Short cross members join the central bar of an overhead carrier's frame to a side rail, from which a folding guide hangs. 160 cross members are needed a year.

- Inner neighbour: a 120 x 120 x 5 mm hollow bar, its side face 60 mm from the frame's centre line, with corner radii of 10 mm.
- Outer neighbour: a hollow rail 60 mm wide and 100 mm high, with a 3 mm wall and corner radii of 6 mm, its inner face 305 mm from the centre line, at the same mid-height.
- Both joints are welded.
- Worst load: 1.7 kN up or down, 470 mm from the centre line, taken by one member alone.
- Indoors; keep the frame light.

The gap between the two faces is 305 - 60 = 245 mm, so that is the length, with both ends sawn square. What remains to choose is the section.

The bar's corners leave a flat 100 mm high. A taller member would stand over the rounded corners, so I take the full 100 mm, which also matches the outer rail. A 3 mm fillet above and below runs onto the start of the bar's corners, which fall back only 0.5 mm there. The rail's flat is only 88 mm high, so the member's top and bottom walls stand over its corners, with a gap that opens from 0.8 mm at the inside of the wall to 6 mm at the outside. Those two seams must be groove welds, filled flush, not fillets. A width of 80 mm adds stiffness against loads along the frame.

At the bar's face the moment is 1.7 kN x 410 mm = 0.70 kN m. An 80 x 100 x 3 mm hollow section has a modulus of about 29,800 mm³, which gives 23 MPa. S235 is ample, and the thin wall keeps the mass down. There are no holes.

CAD program (CadQuery, mm):

```python
"""Cross member. z = 0 lies on the bar's side face, 60 mm from the frame's centre line; z points outward to the rail, and y up."""

import cadquery as cq

LOAD_BAR_W = 120
UPPER_STRINGER_W, UPPER_STRINGER_X = 60, 335

w, h, wall = 80, 100, 3
length = UPPER_STRINGER_X - (UPPER_STRINGER_W + LOAD_BAR_W) / 2

bore = (
    cq.Workplane("XY")
    .rect(w - 2 * wall, h - 2 * wall)
    .extrude(length)
    .edges("|Z")
    .fillet(wall)
)

result = (
    cq.Workplane("XY")
    .rect(w, h)
    .extrude(length)
    .edges("|Z")
    .fillet(2 * wall)
    .cut(bore)
)
```
